Two 5 mm leads leave a robot's elbow casing for the motor beside it. They pass a round opening in the casing's wall, and this part has to hold them there, so that movement doesn't pull at the motor's plugs.

From the opening's centre:
- The opening is 34 mm across, in a flat wall.
- Two M4 threads, 10 mm deep, lie 34 mm to either side.
- The leads are gripped by a bought split grommet. It needs a 20 mm hole in a wall 1 to 3 mm thick, and its flange is 26 mm across.
- The leads are drawn in from the motor's side, through the part and then the opening. Their leading ends carry only crimp contacts, which pass a 20 mm hole. Grommet and part then go on together.
- Spatter and dust outside. Only the leads' own pull loads it.
- 400 a year.

The opening is wider than the grommet's flange, so it can't hold the grommet itself. A plate bridges the difference: it closes the 34 mm opening and offers the grommet its 20 mm hole.

Laser-cut DC01, 2 mm thick, lies in the middle of the grommet's range and is stiff enough for a pull by hand. Bare DC01 would rust under the spatter, so the plate is painted white after cutting. The plate is 44 mm wide, which covers the opening by 5 mm on each side. Its length of 84 mm leaves 8 mm beyond each screw's centre.

Two 4.5 mm holes on the long axis match the threads. Their centres lie 21 mm outside the grommet's flange, so a key reaches the screws with the leads in place. Corners are rounded to 6 mm. The plate is flat and symmetrical, so it can't be fitted the wrong way round.

CAD program (build123d, mm):

```python
"""Lead plate."""

from build123d import *

def corners_of(length, width, centre=(0, 0)):
    """The four corners of a rectangle."""
    return [(centre[0] + i * length / 2, centre[1] + j * width / 2) for i, j in ((1, 1), (-1, 1), (-1, -1), (1, -1))]


CENTRE = [(0, 0)]
CLEAR = {3: 3.4, 4: 4.5, 5: 5.5, 6: 6.6, 8: 9.0, 10: 11.0, 12: 13.5, 16: 18.0}
LEAD_PLATE = (84, 44, 2)


def outline(points, radius=0):
    """A polygon with rounded corners; a third number gives a corner its own radius."""
    with BuildSketch() as sketch:
        Polygon(*[p[:2] for p in points], align=None)
        for p in points:
            if r := p[2] if len(p) > 2 else radius:
                fillet(sketch.vertices().sort_by_distance((*p[:2], 0))[0], r)
    return sketch.sketch.face()


def oblong(length, width, radius, centre=(0, 0)):
    return outline(corners_of(length, width, centre), radius)


LEAD_HOLE_D = 20
face = oblong(*LEAD_PLATE[:2], 6)
thickness = LEAD_PLATE[2]
holes = [([(-34, 0), (34, 0)], CLEAR[4]), (CENTRE, LEAD_HOLE_D)]

with BuildPart() as blank:
    with BuildSketch():
        add(face)
        for points, d in holes:
            with Locations(*points):
                Circle(d / 2, mode=Mode.SUBTRACT)
    extrude(amount=thickness, dir=(0, 0, 1))

result = blank.part
```
